- Cover on the top plate of a racing drone. It takes the blow when the craft lands on its back, and sheds wet grass.
- Datum: the plate's top face at the craft's centre, nose toward −y. The plate is 40 to 48 wide and runs from y = −39.5 to 40.8.
- Four M5 screws at (±13.6, ±32.8), heads 9.5 across, hold cover and plate to posts below. They must stay tight.
- Leave open: the middle forward of y = −35 for a lens, and a fin 14.4 wide from y = 28.5 backward.
- Under the cover: a clamp jaw 10 wide and 3 high, from y = 18 to the fin, with a screw head at (0, 22.5) reaching 4.7 high.
- The shop can't print soft plastics.
- 400 a year.

A blow is best taken by something that gives, so the cover is a hollow dome in TPU, 18 high at its crown with about 15 of room beneath. Soft plastic can't be printed here, so it is injection moulded. The shape suits a plain two-plate tool: open underside, no slides, and 3 degrees of draft on the screw recesses and the fin's notch.

The skin is about 2.5 thick, with dimples 0.55 deep, shallow enough for the soft sides to spring out of the mould. The rim follows the plate's outline, 3.5 high.

Soft plastic under a screw head creeps and lets the screw loosen. Each 6.8 hole therefore takes a bought steel sleeve, 7 across and 3 long, which carries the clamping force to the plate. The recess floor is 3.2 high, so the head nips the plastic by only 0.2. The hollow runs back over the jaw and its screw head. Above 3.4 high its main part ends at y = 25, but the head, 5.7 across, reaches 25.35, and its rear edge would press into the plastic by about 0.2. A round relief 6.5 across and 4.8 high about (0, 22.5) therefore clears that edge by about 0.4, and leaves a wall of about 2 to the fin's notch.

The part in CadQuery (millimetres):

```python
"""Canopy."""

from math import cos, radians, sin
import cadquery as cq

BOLT_R = 35.5
FIN_NOTCH_W, FIN_NOTCH_Y = 15, 28
TOP_EDGE = [((15.5, -42), 7), ((24.5, -28), 20), ((19.5, 14), 100), ((22, 36), 8), ((14, 42), 6), ((FIN_NOTCH_W / 2, 38), 4), ((FIN_NOTCH_W / 2, FIN_NOTCH_Y), 2)]  # corners, radii
LENS_NOTCH = ((0, -32.5), 13)
HUMP = [(-32.5, 16, 2, 2), (-28, 20.5, 7.5, 8), (-19, 22.5, 13.5, 14.5), (-6, 21.5, 16.5, 18), (8, 20, 17.5, 17.5), (19, 19.7, 16.5, 13.5), (27, 19.7, 12, 7.5), (33, 19, 2.5, 2)]
CANOPY_WALL, RIM_H, RECESS_D, CANOPY_DRAFT = 2, 3.5, 10.4, 3
LIMITER_HOLE = 6.8
LIMITER_H = 3
CANOPY_SQUEEZE = 0.2
DIMPLE_R, DIMPLE_DEPTH, DIMPLE_PITCH, DIMPLE_ROWS, DIMPLE_FAN = 3, 0.55, 4.4, 13, 14
PLAY = 0.4
JAW_W = 10
JAW_T = 3
FIN_SCREW_Y = 22.5
HEAD_ROOM_D, HEAD_ROOM_H = 6.5, 4.8  # the relief round the head of the jaw's screw
BOLT_U, BOLT_V = BOLT_R * cos(radians(22.5)), BOLT_R * sin(radians(22.5))
POSTS = [(x, y) for y in (-BOLT_U, BOLT_U) for x in (-BOLT_V, BOLT_V)]  # bolts that end in standoffs


def rounded(corners):
    """A flat outline from its corners, each with its radius."""
    outline = cq.Face.makeFromWires(cq.Wire.makePolygon([cq.Vector(*p, 0) for p, _ in corners], close=True))
    for p, radius in corners:
        if radius:
            corner = min(outline.Vertices(), key=lambda v: (v.Center() - cq.Vector(*p, 0)).Length)
            outline = outline.fillet2D(radius, [corner])
    return outline.outerWire()


def top_outline():
    """The outline of the top plate and the canopy, notched for the lens and the fin."""
    return rounded([LENS_NOTCH, *TOP_EDGE, *[((-x, y), radius) for (x, y), radius in TOP_EDGE[::-1]]])


def hump(rows):
    """A smooth body along y on a flat foot, whose crown sinks into a valley toward the fin."""
    sections = []
    for y, w, shoulder, crown in rows:
        side = [(w, 0), (0.95 * w, 0.45 * shoulder), (0.78 * w, 0.81 * shoulder), (0.45 * w, shoulder)]
        arch = [*side, (0, crown), *[(-x, z) for x, z in side[::-1]]]
        sections.append(cq.Workplane("XZ", origin=(0, y, 0)).spline(arch, parameters=list(range(9))).close().val())
    return cq.Workplane(obj=cq.Solid.makeLoft(sections))


def canopy_outside():
    shell = hump(HUMP)
    skin = max(shell.faces().vals(), key=lambda f: f.Area())
    dimples = []
    for column in range(-5, 6):
        for row in range(DIMPLE_ROWS):
            y = HUMP[0][0] + DIMPLE_R + (row + column % 2 / 2) * DIMPLE_PITCH
            start = cq.Vector(0, y, 1)
            out = cq.Vector(sin(radians(column * DIMPLE_FAN)), 0, cos(radians(column * DIMPLE_FAN)))
            ray = cq.Edge.makeLine(start, start + out * 60)
            spot = ray.intersect(shell.val()).Edges()[0].endPoint()  # where the ray leaves the hump
            normal = skin.normalAt(spot).normalized()
            if min((spot - cq.Vector(*p, spot.z)).Length for p in POSTS) > RECESS_D / 2 + DIMPLE_R and spot.z > RIM_H + 2:
                dimples.append(spot + normal * (DIMPLE_R - DIMPLE_DEPTH))
    ball = cq.Workplane().sphere(DIMPLE_R).rotate((0, 0, 0), (1, 0, 0), 90).val()
    fin_notch = cq.Sketch().rect(FIN_NOTCH_W + 0.2, 8.2).vertices().fillet(2)
    return (
        cq.Workplane()
        .add(top_outline())
        .toPending()
        .extrude(RIM_H)
        .faces(">Z")
        .edges()
        .fillet(1.5)
        .union(shell)
        .cut(cq.Workplane().pushPoints(dimples).eachpoint(ball))
        .cut(cq.Workplane(origin=(0, FIN_NOTCH_Y + 4, 0)).placeSketch(fin_notch).extrude(20, taper=-CANOPY_DRAFT))
        .cut(
            cq.Workplane(origin=(0, 0, LIMITER_H + CANOPY_SQUEEZE))
            .pushPoints(POSTS)
            .circle(RECESS_D / 2)
            .extrude(20, taper=-CANOPY_DRAFT)
        )
        .cut(cq.Workplane().pushPoints(POSTS).circle(LIMITER_HOLE / 2).extrude(RIM_H))
    )


def canopy_room():
    """The hollow underneath, which also takes the fin's upper jaw and its screw head"""
    rows = [(y + (3 if y < -25 else -2 if y > 25 else 0), w - CANOPY_WALL - 0.5, a - CANOPY_WALL, b - CANOPY_WALL) for y, w, a, b in HUMP[1:-1]]
    jaw = (
        cq.Workplane(origin=(0, FIN_NOTCH_Y, JAW_T + PLAY))
        .rect(JAW_W + 2 * PLAY, 2 * (FIN_NOTCH_Y - FIN_SCREW_Y))
        .extrude(-RIM_H - PLAY, taper=-CANOPY_DRAFT)
    )
    brow = cq.Solid.makeCone(14, 9.5, RIM_H + 1, pnt=cq.Vector(0, HUMP[0][0] + 14, 0))  # cores the brow
    head = cq.Workplane(origin=(0, FIN_SCREW_Y, JAW_T)).circle(HEAD_ROOM_D / 2).extrude(HEAD_ROOM_H - JAW_T, taper=CANOPY_DRAFT)
    return hump(rows).translate((0, 0, -0.5)).union(jaw).union(head).union(brow)


result = canopy_outside().cut(canopy_room())
```
